This part holds a robot's overview camera up on a folding mast. Measured along the mast from its hinge, the hinge block has a 40.2 mm bore from 24 to 60 mm, crossed at 44 mm by an M6 screw square to the hinge; at the top, the camera's turning unit has a 33.8 mm spigot, 45 mm long, whose shoulder belongs at 290 mm, with M4 threads 10 and 35 mm below it on the two sides that face along the hinge. A 7 mm cable must get inside between the two, through a grommet for an 18 mm hole; the hinge motor can load the mast with 22 Nm, outdoors, and 30 are needed a year.

Hinge block and turning unit ask for 40 mm outside and 34 mm inside, a common 3 mm wall, so I saw drawn 6061 tube to 266 mm and drill it.

One 6.6 mm hole passes through both walls 20 mm from the foot, for the M6 screw. It stops the tube from turning or pulling out of the block. Four 4.5 mm holes near the top, two on each side, take the turning unit's M4 screws.

The cable's 18 mm hole goes through one wall only, 125 mm from the hinge. That is clear of the block, and 120 mm below the unit's spigot, so the cable has room to straighten inside. It is the weakest place, since it lies on the side that bends. With about 1,800 mm³ of section modulus left there, even the full 22 Nm makes only 12 MPa. Black anodising suits outdoor use.

The part in FreeCAD (millimetres):

```python
"""Mast tube. Z runs up it from its foot, which is 24 mm from the hinge; the hinge lies along Y."""

import FreeCAD as App
import Part
from FreeCAD import Vector

CLEARANCE = {3: 3.4, 4: 4.5, 5: 5.5, 6: 6.6, 8: 9, 10: 11, 12: 13, 16: 16.5}  # ISO 273, except M16, which is closer
MAST_D = 40
MAST_WALL = 3
MAST_Z = (24, 290)
MAST_PIN_Z = 44
PAN_SCREWS = [(0, MAST_Z[1] - back) for back in (10, 35)]


def sleeve(d, bore, length):
    return Part.makeCylinder(d / 2, length).cut(Part.makeCylinder(bore / 2, length))


MAST_WAY_Z, MAST_WAY_D = 125, 18

length = MAST_Z[1] - MAST_Z[0]
tube = sleeve(MAST_D, MAST_D - 2 * MAST_WALL, length)

holes = [Part.makeCylinder(CLEARANCE[6] / 2, 2 * MAST_D, Vector(-MAST_D, 0, MAST_PIN_Z - MAST_Z[0]), Vector(1, 0, 0))]
for x, z in PAN_SCREWS:
    holes.append(Part.makeCylinder(CLEARANCE[4] / 2, 2 * MAST_D, Vector(x, -MAST_D, z - MAST_Z[0]), Vector(0, 1, 0)))
holes.append(Part.makeCylinder(MAST_WAY_D / 2, MAST_D, Vector(0, 0, MAST_WAY_Z - MAST_Z[0]), Vector(1, 0, 0)))

result = tube.cut(holes)
Part.show(result)
```
